Someone in gloves has to wake a power station, or switch its lamp on, with a plain push button that sits flush with the case. The case wall is 3 mm thick with a 13.4 mm round hole. Behind it, on the same axis, a tactile switch has its plunger's tip 8.7 mm behind the wall's outer face; it clicks at 3 N after 0.25 mm and pushes the button back. The button must not fall out, nor rest hard enough on the switch to hold it down. Each unit has three, two on the front and one in another colour on the side, which makes 60,000 a year.

The switch already supplies the click and the return, so the button only has to pass on the push and stay in its hole. One small moulding in flame-retardant PC-ABS does that, with no spring or clip; the second colour comes from the same mould.

The cap is 13 mm across, 0.2 mm clear all round. Behind the wall it widens to a 16 mm flange, 1.2 mm thick, which overlaps the hole by 1.3 mm and cannot pass it. The flange lies 0.3 mm behind the wall. Without that play, a slightly long stem would keep the switch pressed.

The stem is 2 mm thick at its tip and reaches the plunger 8.7 mm behind the outer face. The cap is hollowed from behind to a 1.4 mm top and 1.2 mm sides, so that its face sinks little as it cools. The stem is still 2.15 mm thick where it meets the 1.4 mm top, which can leave a shallow dimple in the middle of the face; a fine texture in the mould hides it.

The model, in FreeCAD:

```python
"""Round button."""

import math

import FreeCAD as App
import Part
from FreeCAD import Vector

WALL = 3
KEY_D = 13
KEY_FLANGE, KEY_PLAY = 1.2, 0.3  # the play behind the wall keeps the switch unpressed
KEY_BACK = -WALL - KEY_PLAY - KEY_FLANGE
BOARD_DEPTH = 13.7


def disc(d, z, height, taper=1):
    """A round, drafted block of diameter d at z, which narrows upwards."""
    top_radius = d / 2 - height * math.tan(math.radians(taper))
    return Part.makeCone(d / 2, top_radius, height, Vector(0, 0, z))


cap = (
    disc(KEY_D + 3, KEY_BACK, KEY_FLANGE)
    .fuse(disc(KEY_D, -WALL - KEY_PLAY, WALL + KEY_PLAY))
    .cut(disc(KEY_D - 2.4, KEY_BACK, -1.4 - KEY_BACK))
)
cap = cap.makeFillet(0.5, [e for e in cap.Edges if e.BoundBox.ZMin > -0.1])
stem = disc(2, 5 - BOARD_DEPTH, BOARD_DEPTH - 6, taper=-0.6)

result = cap.fuse(stem)
Part.show(result)
```
